- Closes the motor room of a drive box on a crawler's arm to IP66, and carries a small circuit board on its inside.
- Datum: lower left corner of the box's rear face, which is 47 wide and 98 high.
- Opening: 6.5 to 39.5 across, 3 to 95 up, corner radius 5.2.
- Six M3 threads in the box, at 3.7 and 43 across and 4.5, 49 and 93.5 up.
- Seal: a nitrile gasket 1 mm thick, 1.8 mm wide round the opening, to be squeezed by 20 %. The left middle screw passes through its outer edge, where a 3.2 mm hole leaves it 1.2 mm wide.
- Board: two M2 screws, 23 mm apart, centred at 23 across and 72 up. Its back lies 2.2 mm inside the box's face.
- Screw heads must not stand out. Water jets, knocks.
- 100 a year.

To squeeze a 1 mm gasket by 20 % every time, the lid has to stop on metal. It is 3.8 mm thick with a recess 0.8 mm deep, and the rim left round the recess bears on the box. Tightening the screws further changes nothing.

The recess is 2.1 mm wider than the opening on each side, which gives the 1.8 mm gasket room to spread. Round each screw it is opened to 5 mm across. The seal is narrowest at the left middle screw: between the lid's 3.4 mm hole and the opening, 1.1 mm of gasket is squeezed. Under it 3 mm of metal remains, enough to sink the M3 heads flush.

Two 6 mm posts rise 3 mm from the recess's floor and bring the board to its height. Their M2 holes are blind and end 1 mm short of the outside, so they open no way for water. Recess and posts are milled from one piece of 6061, then anodised.

CAD program (build123d, mm):

```python
"""Box lid, drawn in the arm's coordinates: the brief's datum lies at x 260, y -21.2, z 12.

x runs across, z up, and the lid's outside looks toward -y.
"""

from build123d import *

PITCH = {2: 0.4, 2.5: 0.45, 3: 0.5, 4: 0.7, 5: 0.8, 8: 1.0, 9: 0.75, 12: 1.0}
CLEAR = {2: 2.4, 2.5: 2.9, 3: 3.4, 4: 4.5}
SUNK_HEAD = {3: 6.72, 4: 8.96}
GASKET_GAP = 0.8
RAIL_TOP = 110
BOX_END = 307
BOX_BACK = -25
NOTCH_X = 260
BOX_SOLE = 12
BOX_LID_T = 3
BOX_REAR = BOX_BACK + BOX_LID_T + GASKET_GAP
BOX_GASKET_ROOM, BOX_SCREW_ROOM = 2.1, 5  # in the motor room's lid
MOTOR_ROOM = (266.5, 299.5, 15, 107)
BOX_LID_SCREWS = [(x, z) for x in (263.7, 303) for z in (16.5, 61, 105.5)]
ARM_BOARD = (283, 84)
ARM_BOARD_HOLES = 23
ARM_BOARD_LIFT = 3
UP = (0, 0, 1)
LEFT = (-1, 0, 0)
RIGHT = (1, 0, 0)
AHEAD = (0, 1, 0)
BACK = (0, -1, 0)
CUT = Mode.SUBTRACT
UNDER_TOP = (Align.CENTER, Align.CENTER, Align.MAX)


def panel(u0, u1, v0, v1, r=0):
    with BuildSketch() as sketch:
        with Locations(((u0 + u1) / 2, (v0 + v1) / 2)):
            RectangleRounded(abs(u1 - u0), abs(v1 - v0), r) if r else Rectangle(abs(u1 - u0), abs(v1 - v0))
    return sketch.sketch


def discs(d, *centres):
    with BuildSketch() as sketch:
        with Locations(*centres):
            Circle(d / 2)
    return sketch.sketch


def prism(sketch, along, start, end, mode=Mode.ADD):
    """Extrudes a sketch along an axis; its u, v are y, z along "x", x, z along "y", and x, y along "z"."""
    plane, way = {"x": (Plane.YZ.offset(start), RIGHT), "y": (Plane.XZ.offset(-start), AHEAD), "z": (Plane.XY.offset(start), UP)}[along]
    extrude(plane * sketch, amount=end - start, dir=way, mode=mode)


def facing(point, way, x=None):
    """A place at that point with its z axis pointing that way."""
    return Plane(point, x_dir=x or (AHEAD if way in (LEFT, RIGHT) else RIGHT), z_dir=way).location


def drilled(point, face, d, depth, lead=0):
    """A hole into the face that looks that way."""
    with Locations(facing(point, face)):
        Cylinder(d / 2, depth, align=UNDER_TOP, mode=CUT)
        if lead:
            Cone(d / 2, d / 2 + lead, lead, align=UNDER_TOP, mode=CUT)


def tapped(point, face, size, depth, blind=True):
    drilled(point, face, size, depth)
    if blind:
        drilled(point, face, round(size - PITCH[size] + 0.001, 2 if size <= 3 else 1), depth + 2 * PITCH[size])


def countersunk(point, face, size, depth):
    drilled(point, face, CLEAR[size], depth, (SUNK_HEAD[size] - CLEAR[size]) / 2)


ARM_BOARD_SCREWS = [(ARM_BOARD[0] + s * ARM_BOARD_HOLES / 2, ARM_BOARD[1]) for s in (-1, 1)]


def motor_room(wider=0):
    x0, x1, z0, z1 = MOTOR_ROOM
    return panel(x0 - wider, x1 + wider, z0 - wider, z1 + wider, 5.2 + wider)


with BuildPart() as lid:
    prism(panel(NOTCH_X, BOX_END, BOX_SOLE, RAIL_TOP, 1.5), "y", BOX_BACK, BOX_REAR)
    prism(motor_room(BOX_GASKET_ROOM) + discs(BOX_SCREW_ROOM, *BOX_LID_SCREWS), "y", BOX_BACK + BOX_LID_T, BOX_REAR, CUT)  # the rim bears on the box, round the gasket
    for x, z in ARM_BOARD_SCREWS:
        prism(discs(6, (x, z)), "y", BOX_BACK + BOX_LID_T, BOX_BACK + BOX_LID_T + ARM_BOARD_LIFT)
        tapped((x, BOX_BACK + BOX_LID_T + ARM_BOARD_LIFT, z), AHEAD, 2, 4.2)
    for x, z in BOX_LID_SCREWS:
        countersunk((x, BOX_BACK, z), BACK, 3, BOX_LID_T)

result = lid.part
```
